A robot arm for the classroom turns on a disc that slides on four small supports. Design the support.

- It stands on a 3 mm deck, in a slot of 3.25 x 8.25 mm whose long side is square to the radius. The slot's middle is 30 mm from the turning axis.
- The disc's flat, painted underside runs 6.3 mm above the deck's top face.
- When the arm points straight over one support, that support takes about 2.7 N. The disc turns half a revolution to and fro, slowly and dry.
- Screw heads on the deck begin 32.6 mm from the axis. Screw heads under the disc sweep out to 24.2 mm. Stay between them.
- Pupils fit it by hand, without glue.
- We need 12,000 a year. The supplier cuts sheet between 2.9 and 3.1 mm thick.

Height is the one size that matters here, since it sets the level of the disc. Cutting the support from 3 mm plywood and standing it on edge puts that height in the laser's path, so the scatter of the sheet doesn't affect it.

The body is 14 mm wide and 6.3 mm high above the deck. Its top corners have 4 mm radii, so the disc meets no sharp end as it slides. That leaves a flat crown of 6 x 3 mm. At 2.7 N the pressure is 2.7 / 18 = 0.15 MPa, which is light for wood.

An 8 mm tab fills the 3 mm depth of the deck. Its lower corners are cut off by 0.5 mm to lead it into the slot. The shoulders on either side rest on the deck and carry the load, and the disc above keeps the support in its slot. At 3 mm thick it spans radii from 28.5 to 32.3 mm, clear of both rings of screw heads.

CAD program (CadQuery, mm):

```python
"""Disc support. Stands in a slot of the deck; the disc slides on its crown, which takes the arm's weight and tilting moment.
Drawn lying flat, as it is cut: y is up, and y = 0 is the deck's top face."""

import cadquery as cq

PLY, PLY_SCATTER = 3, 0.1  # the sheet is bought sanded to 2.9 to 3.1
TAB_LEAD = 0.5
EAR_T = 2.5
HORN_SEAT = 14.5
SUPPORT_W = 14
SUPPORT_TAB = 8
HORN_FLOAT = 3 * PLY_SCATTER  # a servo under the deck turns the disc by a horn on its spline; the horn stays so far off the spline's end that the disc still rests on its supports when deck, disc and servo are each 0.1 out
SUPPORT_H = HORN_SEAT + HORN_FLOAT - EAR_T - 2 * PLY

tab = (
    cq.Workplane("XY", origin=(0, -PLY, 0))
    .box(SUPPORT_TAB, PLY, PLY, centered=(True, False, False))
    .edges("|Z and <Y")
    .chamfer(TAB_LEAD)
)

support = (
    cq.Workplane("XY")
    .box(SUPPORT_W, SUPPORT_H, PLY, centered=(True, False, False))
    .edges("|Z and >Y")
    .fillet(4)
    .union(tab)
)

result = support
```
